- Ties the free upper ends of two upright guide rods in the lift of a rotary evaporator, and stops the rising carriage.
- Datum: midway between the rods, level with their ends; x right, y to the rear.
- Rods: 16 mm, at x ±48, tapped M6 in their ends. Sockets below set their spacing.
- Carriage bushes with 24 mm flanges strike from below around each rod, with 664 N in all at most: motor 750 N mm x 2π / 8 mm = 589, plus gas spring 140, less weight 65.
- At the top of the stroke an arm and its cable plug fill x ±33.5, y -48 to 13.5, up to 39 mm above the rod ends.
- A column slides around everything: rear wall at y 32, tips of its hatch screws at y 30.2, 8 mm screw ports at x ±62, y 29. Other moving parts reach back to y -20.
- Store gauges: 1.21, 1.9, 3.04, 4.76, 6.35 mm.
- 3,000 a year.

The straight line between the rods is taken by the arm at the top of the stroke, so the tie has to go around it. I make a flat U: two legs on the rods and a 12 mm wide bar behind them, from y 16 to 28. That leaves 2.5 mm to the arm on three sides and 4 mm to the column's rear wall, or 2.2 mm where the tips of the hatch screws pass. The rear corners are cut off at an angle, because square ones would run into the column's screw ports.

Each leg is 24 mm wide, as wide as the bush flange that strikes it. The blow arrives within 12 mm of the rod's centre, where an M6 screw holds the plate down, so the bar is hardly bent. The 6.6 mm holes let the yoke settle on the spacing that the sockets give.

It is laser cut from 3.04 mm S235 and zinc plated. A flat outline needs no press tool and no bend.

CAD program (CadQuery, mm):

```python
"""Yoke."""

import cadquery as cq

PLATE = 3.04
M6_CLEAR = 6.6


def mirrored(half):
    """A whole outline from its right half."""
    return half + [(-x, y) for x, y in reversed(half)]


ROD_X = 48


def is_outer_foot(edge):
    """The front outside corner of either leg."""
    c = edge.Center()
    return abs(c.x) > ROD_X and c.y < 0


yoke = (
    cq.Workplane("XY")
    .polyline(mirrored([(ROD_X - 12, 16), (ROD_X - 12, -12), (ROD_X + 12, -12), (ROD_X + 12, 16), (ROD_X + 2, 28)]))
    .close()
    .extrude(PLATE)  # it passes behind the spring arm
)
yoke = yoke.edges("|Z").filter(lambda e: not is_outer_foot(e)).fillet(4)
yoke = yoke.edges("|Z").filter(is_outer_foot).fillet(6)
yoke = (
    yoke.faces(">Z")
    .workplane(origin=(0, 0, 0))
    .pushPoints([(-ROD_X, 0), (ROD_X, 0)])
    .hole(M6_CLEAR)
)

result = yoke
```
